- Turns the stroke of a connecting rod into a swing that a one-way roller clutch passes to the feed shaft of a sewing machine.
- Datum: the shaft's axis and the clutch's left end.
- The clutch is a thin drawn cup, 12 mm outside and 22 mm long, which takes its roundness from its seat. Its own bearings lie 1.5 to 4.5 mm from either end.
- The rod is 6 mm thick, with its middle plane 3.2 mm from the datum. Its 14 mm eye turns on a 6 mm shoulder screw, 20 mm from the axis; the screw's M5 thread is 9.5 mm long.
- Neighbours on the shaft leave 22.2 mm of length.
- Swing 7 to 44 degrees, up to 2,500 times a minute.
- Feeding takes about 0.72 N m. Design for the clutch's rating of 3.15 N m, which is 158 N at the screw.
- It runs under the bed, among oil drips. Yearly need: 2,000.

The clutch decides this lever. A drawn cup is only as round and stiff as the bore that holds it, so the hub is steel, covers the cup's full 22 mm and has a 4 mm wall. The bore is reamed to N6, and the cup is pressed in.

The rod runs beside the arm, over the hub. That puts its pull above the clutch's end bearing instead of beyond it, so the lever is not tipped off the shaft. The arm therefore starts 7.3 mm from the hub's left end, 1.1 mm clear of the rod. With a hub of 20 mm diameter, 3 mm remain to the rod's eye.

The arm is 10 mm thick to take the shoulder screw's 9.5 mm thread. Strength would need far less: beside the hub, 158 N x 10 mm / (10 x 12²/6) = 6.6 N/mm². Radii of 6 mm join arm and hub.

It is milled from C45 bar and blackened.

The model, in build123d:

```python
"""Clutch lever. Its bore is N6, for the cup of the roller clutch HFL0822.
z runs along the shaft from the arm's left face; the clutch's left end, the datum, lies at z = -7.3."""

import math
from build123d import *

END_PLAY = 0.1
SMALL_SEAT = 12
CLUTCH_CUP = 22
LOWER_BUSHES_X = (149.5, 330, 413)
BACKSTOP_X = LOWER_BUSHES_X[2]
ROD_LEVER_X = 398.2
LEVER_THICK = 10
CLUTCH_ARM = 20
CLUTCH_X = BACKSTOP_X - END_PLAY - CLUTCH_CUP
ADD = Mode.ADD
CUT = Mode.SUBTRACT
X, Y, Z = Vector(1, 0, 0), Vector(0, 1, 0), Vector(0, 0, 1)
HERE = Location()


def outline(points):
    with BuildSketch() as sketch:
        Polygon(*[p[:2] for p in points], align=None)
        for u, v, radius in [p for p in points if len(p) > 2 and p[2]]:
            fillet(sketch.vertices().sort_by_distance((u, v, 0))[0], radius)
    return sketch.sketch


def slot(a, b, width):
    with BuildSketch() as sketch:
        SlotCenterPoint(((a[0] + b[0]) / 2, (a[1] + b[1]) / 2), b, width)
    return sketch.sketch


def plane(axis, at):
    """Sketch planes: across x (y, z), across y (x, z), across z (x, y)."""
    return {"x": Plane.YZ.offset(at), "y": Plane.XZ.offset(-at), "z": Plane.XY.offset(at)}[axis]


def pad(axis, shape, start, end, mode=ADD, at=HERE, draft=0):
    """Extrudes an outline or a sketch along an axis; with a draft in degrees it narrows from start to end."""
    sketch, base = outline(shape) if isinstance(shape, list) else shape, plane(axis, start)
    onward = {"x": X, "y": Y, "z": Z}[axis] * math.copysign(1, end - start)
    solid = extrude(base * sketch, abs(end - start), dir=onward, mode=Mode.PRIVATE)
    if draft:
        solid = solid.solid().draft([face for face in solid.faces() if abs(face.normal_at().dot(onward)) < 0.5], Plane(base.origin, z_dir=onward), draft)
    add(at * solid, mode=mode)


def boss(axis, centres, d, start, end, mode=ADD, at=HERE):
    """Cylinders along an axis, at one centre or a list of them."""
    middle = plane(axis, (start + end) / 2).location
    with Locations(*[at * middle * Pos(*c) for c in (centres if isinstance(centres, list) else [centres])]):
        Cylinder(d / 2, abs(end - start), mode=mode)


def bore(axis, centres, d, start, end, at=HERE):
    boss(axis, centres, d, start, end, CUT, at)


def turned(profile, mode=ADD, at=HERE):
    """Revolves an outline of (radius, z) about z."""
    add(at * revolve(Plane.XZ * outline(profile), Axis.Z, mode=Mode.PRIVATE), mode=mode)


def ring(inside, outside, start, end, edge=0, at=HERE):
    """A plain ring or, with no inside, a bar, with chamfered outer edges."""
    r0, r1 = inside / 2, outside / 2
    skin = [(r1 - edge, start), (r1, start + edge), (r1, end - edge), (r1 - edge, end)] if edge else [(r1, start), (r1, end)]
    turned([(r0, start), *skin, (r0, end)], at=at)


def lever_plan(hub, arm):
    """A hub with an arm 12 wide along x."""
    with BuildSketch() as plan:
        Circle(hub / 2)
        add(slot((0, 0), (arm, 0), 12))
        fillet([v for v in plan.vertices() if 1 < v.X < arm - 1], 6)
    return plan.sketch


left = CLUTCH_X - ROD_LEVER_X
with BuildPart() as lever:
    ring(0, 20, left, left + CLUTCH_CUP)
    pad("z", lever_plan(20, CLUTCH_ARM), 0, LEVER_THICK)
    bore("z", (0, 0), SMALL_SEAT, left, left + CLUTCH_CUP)
    bore("z", (CLUTCH_ARM, 0), 5, 0, LEVER_THICK)

result = lever.part
```
